Each wheel axle of our robot runs in two sealed 6205 bearings (25 × 52 × 15) in one 52 mm bore. This part keeps their outer rings apart.

From the inner bearing's outboard face, the next bearing begins at 37 mm. The outer one rests on a shoulder in the housing, and a circlip behind the inner one closes the stack. On the axle a steel sleeve, 31 mm across and also 37 mm long, turns with the inner rings. The part must touch neither that sleeve nor the inner rings.

Side thrust from skidding turns is about 215 N. The space is sealed and dry. The part must slide in by hand. 400 a year.

Length is the size that matters. It is 37 mm, equal to the sleeve on the axle, so that closing the stack doesn't load the balls sideways.

The outside is 51.8 mm, which leaves 0.1 mm all round in the 52 mm bore: it slides in by hand and still stays centred on the outer rings. The bore is 46 mm, 7.5 mm clear of the turning sleeve. The wall of 2.9 mm has 445 mm² of section, so 215 N presses it with only 0.5 MPa.

With so little stress, 6061 aluminium is enough and saves weight. It is turned from tube, where most of the bore is already open. The outer edges are broken by 0.3 mm at both ends, so that they don't scrape the bearing seat on the way in.

The part in build123d (millimetres):

```python
"""Outer spacer."""

from build123d import *

def outline(points, plane=Plane.XY):
    """A sketch through corners (x, y) or rounded corners (x, y, radius)."""
    with BuildSketch() as sketch:
        Polygon(*[p[:2] for p in points], align=None)
        for x, y, radius in [p for p in points if len(p) == 3]:
            fillet(sketch.vertices().sort_by_distance((x, y, 0))[0], radius)
    return plane * sketch.sketch


def half_section(points):
    """A sketch of (diameter, z) corners, to revolve about Z."""
    return outline([(p[0] / 2, *p[1:]) for p in points], Plane.XZ)


WHEEL_BEARING = (25, 52, 15)  # 6205
INNER_BEARING_Z = -12
OUTER_BEARING_Z = 40
SPACER_L = OUTER_BEARING_Z - INNER_BEARING_Z - WHEEL_BEARING[2]


def sleeve_lines(bore, d, length):
    """Outside and inside of a plain sleeve with broken edges."""
    return [(d - 0.6, 0), (d, 0.3), (d, length - 0.3), (d - 0.6, length)], [(bore, 0), (bore, length - 0.3), (bore + 0.6, length)]


def sleeve(bore, d, length):
    out, inside = sleeve_lines(bore, d, length)
    with BuildPart() as part:
        revolve(half_section(out + inside[::-1]))
    return part.part


OUTER_SPACER = (46, 51.8, SPACER_L)

result = sleeve(*OUTER_SPACER)
```
